A camera head of about 13 kg stands on a hollow sheet-metal pedestal, and this part joins the two. The pedestal's four walls are 3 mm thick and measure 144 × 200 outside; welding and paint may pull them in by a few tenths. Take the centre of their top edges as datum, x across the 144.

The head's round foot, 128 in diameter, seats 3 mm above those edges. It has a centring spigot of 79.9, 3 long, and four 6.6 holes on a 110 circle, on the x and y axes, under which 9 mm of M6 screw remains. Cables drop through the middle. The side walls have 5.5 holes at y ±50, 7.5 below their edges. A hand on a camera adds 200 N at 221 mm from the centre, so 44 N m. It stands in rain; 60 are needed a year.

Tipping on the foot's 110 circle, 44 N m pulls one screw with about 44 / 0.11 = 400 N. That calls for real thread depth and a flat seat, so the part is milled from 6061 plate, 16 thick.

A 3 mm flange of 146 × 202 lies on the walls and carries the weight. It overhangs them by 1 mm as a drip edge. Below it a 137 × 192 block drops inside with 0.5 mm a side in x and 1 in y, for the walls' pull and their paint.

An 80 mm bore centres the foot and passes the cables. A pocket of 96 × 164, 6 deep, lightens the underside and leaves a 10 mm web, enough for the 9 mm of M6 screw. The border left at the sides is 20.5 wide, so the M5 holes tapped into its edges end 7.6 mm short of the pocket.

The model, in build123d:

```python
"""Pedestal top.

The solid's origin is the middle of its underside, 13 mm below the walls' top edges; x runs across the 144, z up.
PEDESTAL_TOP, HEAD and TOP_SCREWS are places in the whole robot, with z from the ground.
"""

from functools import cache
from math import cos, radians, sin
from build123d import *

PITCH = {3: 0.5, 4: 0.7, 5: 0.8, 6: 1, 8: 1.25, 10: 1.5}  # ISO 261 coarse
MEDIUM = 3
PAN_Y, PEDESTAL_X, PEDESTAL_Y, PEDESTAL_Z = -180, 72, 100, 625
TOP_DEEP, TOP_FLANGE, TOP_WEB, TOP_POCKET = 16, 3, 10, (96, 164, 11)
WALL_Z = PEDESTAL_Z - TOP_FLANGE  # the top's flange lies on the walls, and overhangs them as a drip edge
FOOT_PILOT = 80
FOOT_CIRCLE = 110
FOOT_H = 16
TOP_OUTLINE = (2 * PEDESTAL_X + 2, 2 * PEDESTAL_Y + 2, 2)
TOP_SPIGOT = (2 * (PEDESTAL_X - MEDIUM - 0.5), 2 * (PEDESTAL_Y - MEDIUM - 1), 6)  # with room for the welds' pull and both coats
TILT_Z = 816
BASE_Z = PEDESTAL_Z - TILT_Z
HERE = Location()
SIDES = (-1, 1)
UP = (Align.CENTER, Align.CENTER, Align.MIN)
DOWN = (Align.CENTER, Align.CENTER, Align.MAX)


def on(origin, z, x=None):
    return Plane(origin, x_dir=x, z_dir=z).location


def within(frames, places):
    return [frame * place for frame in frames for place in places]


def both(size):
    return (-size, size)


def around(r, angles, z=0, turn=HERE):
    return [Pos(r * cos(radians(a)), r * sin(radians(a)), z) * turn for a in angles]


PEDESTAL_TOP = Pos(0, PAN_Y, PEDESTAL_Z - TOP_DEEP)
HEAD = Pos(0, PAN_Y, TILT_Z)
TOP_SCREWS = [on((s * PEDESTAL_X, PAN_Y + y, WALL_Z - 7.5), (s, 0, 0)) for s in SIDES for y in both(50)]
FOOT_SCREWS = around(FOOT_CIRCLE / 2, range(0, 360, 90), BASE_Z + FOOT_H)


def drill(places, d, depth, frame=HERE):
    """Holes from each place down its -z, in a piece that stands at frame."""
    with Locations(*[frame.inverse() * at for at in places]):
        Cylinder(d / 2, depth, align=DOWN, mode=Mode.SUBTRACT)


def tap(places, m, depth, frame=HERE):
    """Blind tapped holes, drilled three pitches past the thread."""
    drill(places, m, depth, frame)
    drill(places, m - PITCH[m], depth + 3 * PITCH[m], frame)


def rod(d, z0, z1, mode=Mode.ADD):
    with Locations((0, 0, z0)):
        Cylinder(d / 2, z1 - z0, align=UP, mode=mode)


@cache
def make_pedestal_top():
    with BuildPart() as top:
        with BuildSketch():
            RectangleRounded(*TOP_SPIGOT)
        extrude(amount=TOP_DEEP)
        with BuildSketch(Plane.XY.offset(TOP_DEEP)):
            RectangleRounded(*TOP_OUTLINE)
        extrude(amount=-TOP_FLANGE)
        with BuildSketch():
            RectangleRounded(*TOP_POCKET)
        extrude(amount=TOP_DEEP - TOP_WEB, mode=Mode.SUBTRACT)
        rod(FOOT_PILOT, 0, TOP_DEEP, Mode.SUBTRACT)
        drill(within([HEAD], FOOT_SCREWS), 6, FOOT_H + TOP_DEEP, PEDESTAL_TOP)
        tap(TOP_SCREWS, 5, 14, PEDESTAL_TOP)
    return top.part


result = make_pedestal_top()
```
